Two of these line the long walls of a steel cover, to keep the heat of a 150 °C block off a surface that people touch; that makes 600 a year. The wall is flat and 237.6 mm long inside. From its inner face to the nearest heater screw head is 6.6 mm, and to the strip heater's sheath, which reaches 190 °C, 8.3 mm. The block to be screened is 49 mm high, and its underside lies 50.8 mm below the inside of the cover's top. Solvent may splash in, and the spinning parts underneath mustn't collect fibres.

Fibre board would shed and soak up solvent, so I use closed-cell silicone sponge with a foil face. Silicone stands about 200 °C, which covers the heater's 190 °C. A steel-rule die cuts it, which costs little and only asks for a plain outline.

The piece is 235.6 × 49 mm with 1 mm corners: as high as the block, and 1 mm short of the wall at each end so that it drops in without buckling. At 5 mm thick it leaves 1.6 mm of air in front of the screw heads, so it never touches the heater. It is bonded to the cover, which puts the adhesive on the cool side.

The lining doesn't make the wall safe to hold. For each square metre, 3.3 mm of air resists the heat by 0.10 K/W, the sponge by 0.06 and the outer surface by 0.10. With the block at 150 °C in a room at 25 °C, the outside is then at 25 + 125 × 0.10 / 0.26 = 73 °C, and hotter while the heaters run at full power. Painted steel that hot can burn a hand that rests on it, and there is no room for a lining thick enough to cure it. So I ask the cover's designer for a hot-surface warning sign, 25 mm high, on the outside of each long wall, in its upper half, where the control console doesn't hide the front one. The heater mustn't be sold without these signs. They leave the lining's shape as it is.

The model, in CadQuery:

```python
"""Side insulation, lying flat and centred on the origin.

The face at z = 0 is bonded to the cover's wall, the foil at z = 5 faces the block.
On the wall, y = 0 lies 26.3 mm below the inside of the cover's top.
"""

import cadquery as cq

SHEET_T = 1.2
COVER_L = 240
COVER_T = SHEET_T
LAGGING_T = 5  # foil-faced, closed-cell sponge: it neither sheds nor wicks
BLOCK_H = 49
SIDE_LAGGING = (COVER_L - 2 * COVER_T - 2, BLOCK_H, 1)
length, width, radius = SIDE_LAGGING

board = (
    cq.Workplane("XY")
    .rect(length, width)
    .extrude(LAGGING_T)
    .edges("|Z")
    .fillet(radius)
)

result = board
```
